Behind the beam plate of a bench press, a two-part sheet cover encloses the swing drive, and four of these supports, two for each part, hold it at its distance. The cover's 1.5 mm wall has its inner face 69.5 mm behind the plate and a 5.5 mm hole on each support's axis; it must come off from behind with one tool, again and again, and the larger part weighs 1.1 kg, so a support carries about 5 N at its end. Above two of the supports a lid lies only 7 mm from the axis, and below the same two the head of a screw on the moving swing drive passes 7.5 mm from it. The maker needs 600 a year for machines used indoors.

What is asked for is a fixed distance with a lasting thread at its end. A plain round post does that, faced to 69.5 mm, drilled and tapped M5 from S235 bar. Free-cutting steel would turn faster, but it welds badly, and this post is welded to the beam plate and then powder coated with the frame.

The diameter is 12 mm. That leaves 3.5 mm of steel round the thread, 1 mm of air below the lid and 1.5 mm above the passing screw; at 14 mm the post would touch the lid. Strength does not decide it: 5 N x 69.5 mm / 170 mm³ = 2 MPa at the root.

An M5 x 8 screw reaches 6.5 mm into the post through the cover, more than its own diameter. The hole is 16 mm deep. The outer rim has a 0.5 mm chamfer.

The part in build123d (millimetres):

```python
"""Cover post."""

from build123d import *

PLATE_T = 5
BEAM_Y = 112
BEAM_BACK = BEAM_Y + PLATE_T
COVER_T = 1.5
REAR_COVER_Y = 188
COVER_POST_D = 12
UP = (Align.CENTER, Align.CENTER, Align.MIN)
DOWN = (Align.CENTER, Align.CENTER, Align.MAX)


def drill(d, points, plane=Plane.XY, depth=None):
    """Holes in the part being built: right through, or from the plane down to depth."""
    with Locations(*[plane.location * Pos(*p) for p in points]):
        Cylinder(d / 2, depth or 2000, align=DOWN if depth else Align.CENTER, mode=Mode.SUBTRACT)


length = REAR_COVER_Y - COVER_T - BEAM_BACK
with BuildPart() as post:
    Cylinder(COVER_POST_D / 2, length, align=UP)
    chamfer(post.edges().group_by(Axis.Z)[-1], 0.5)
    drill(5, [(0, 0)], Plane.XY.offset(length), 16)  # M5

result = post.part
```
